Behind a power module's circuit board runs an earthed aluminium side wall, and this piece keeps the two apart electrically. The wall's flat inside is 234 mm long and 100.4 mm high between two rails. Measured from that flat, the board's solder side is 7.9 mm away; cut leads stand 1.4 mm out of it and screw heads 2.9 mm. Above and below, a slot 4.1 mm wide stays open between board and rail along the whole length, and no probe may reach the mains joints through it. The wall has six 3.4 mm through holes. The inside is warm and must not feed a fire. Quantity: 2,000 a year.

Film insulates here without taking up room: 0.25 mm flame-retardant polycarbonate, self-adhesive, stuck to the wall. It leaves more than 4 mm to the highest screw head, and it shuts the six holes from inside.

A flat sheet would leave the two long slots open. I fold both long edges up by 7.5 mm, so that they stand like low fences behind the slots and end 0.4 mm short of the board. They stop short so that the board never presses on them and peels the film off.

The liner is 98 mm wide over the folds, 1.2 mm clear of each rail, and 230 mm long, 2 mm short at each end, so it can be laid in by hand. It is die-cut as a plain rectangle, then folded over a hot bar to an inside radius of 0.5 mm.

The model, in CadQuery:

```python
"""Liner."""

import cadquery as cq

LINER_L, LINER_W, LINER_T, LINER_R = 230, 98, 0.25, 0.5
LINER_H = 7.5  # its folded edges shut the slots between board and cover wall

inside = (
    cq.Workplane("XY", origin=(0, 0, LINER_T))
    .box(LINER_L, LINER_W - 2 * LINER_T, LINER_H, centered=(True, True, False))
    .edges("|X and <Z")
    .fillet(LINER_R)
)

liner = (
    cq.Workplane("XY")
    .box(LINER_L, LINER_W, LINER_H, centered=(True, True, False))
    .edges("|X and <Z")
    .fillet(LINER_R + LINER_T)
    .cut(inside)
)

result = liner
```
